Three adjustable supports under the lift housing of a wafer prober set its chuck parallel to the stage's travel within 0.01 mm, which takes 450 a year, in a room at 18 to 28 °C. Each stands in a seat 7 mm wide and 1 mm deep in the carriage's top, engages an M8x0.75 thread in the housing from 1 to 18 mm above that top, and is locked there by a thin nut, 2.5 mm high and 11 mm across flats; an M4 socket screw with a 7 mm head passes down through it into the carriage. It is turned from above with a spanner, nothing may stand higher than 33 mm above the carriage, and the lift's 11 Nm of tilt over the supports' 72 mm spacing put about 153 N on one of them.

A hollow screw can lift the housing and let the holding screw pass through its middle, so both act on one line. The M8x0.75 thread makes 0.01 mm of height from 4.8° of turn, fine enough to set by spanner.

It is turned from 303 stainless steel and passivated. Unlike plating, that adds no layer to the fine thread.

The jack is 28 mm long with a 4.5 mm bore. Its plain 6.8 mm foot turns in the seat with 0.2 mm of play. The head is 11 mm across and 4 mm high, with flats 9 mm apart, and stands 2.5 mm above the locknut, so the nut can be slackened without taking the jack out. With the M4 screw's head on top it ends 31 mm above the carriage.

The weakest section, 6.8 mm outside and 4.5 mm inside, has 20 mm². The 153 N load it with about 7.5 N/mm², besides the holding screw's clamping. That weighs more: at the 3 Nm usual for M4 it is about 3750 N, or 184 N/mm², and the two together reach the 190 N/mm² at which 303 may yield. So the screw is tightened to 1 Nm only, where its 1250 N add 61 N/mm² and still hold the housing down against the 153 N.

CAD program (FreeCAD, mm):

```python
"""Z jack. It is turned by its flats; a screw through it holds it down, and a nut locks it in the housing.
Heights count from the floor under the prober; the carriage's top is at z = 98."""

import FreeCAD as App
import Part
from FreeCAD import Vector

CLEAR = {2.5: 2.9, 3: 3.4, 4: 4.5, 5: 5.5, 6: 6.6, 8: 9}
GUIDE_H = 16
Y_RAIL_Z = 72
Y_CARRIAGE_Z = (Y_RAIL_Z + GUIDE_H, 98)
Z_JACK_D = 8
Z_JACK_FOOT, Z_JACK_HEAD, Z_JACK_TOP = (6.8, Y_CARRIAGE_Z[1] - 1), (11, 9, 121), 125  # foot: diameter and seat; head: diameter, flats and underside


def turned(profile):
    """Revolves a profile of (diameter, z) about an upright axis."""
    points = [Vector(0, d / 2, z) for d, z in profile]
    half = Part.Face(Part.makePolygon(points + points[:1]))
    return half.revolve(Vector(0, 0, 0), Vector(0, 0, 1), 360)


def z_jack_blank():
    (foot, bottom), (head, _, under), bore, top = Z_JACK_FOOT, Z_JACK_HEAD, CLEAR[4], Z_JACK_TOP
    return turned([(bore, bottom), (foot, bottom), (foot, bottom + 1.2), (Z_JACK_D, bottom + 1.8), (Z_JACK_D, under - 2), (foot, under - 2), (foot, under), (head, under), (head, top), (bore, top)])


head, flats, under = Z_JACK_HEAD
jack = z_jack_blank()
for turn in (0, 180):
    pocket = Part.makeBox(2 * head, head - flats / 2, Z_JACK_TOP - under, Vector(-head, flats / 2, under))
    jack = jack.cut(pocket.rotated(Vector(0, 0, 0), Vector(0, 0, 1), turn))

result = jack
Part.show(result)
```
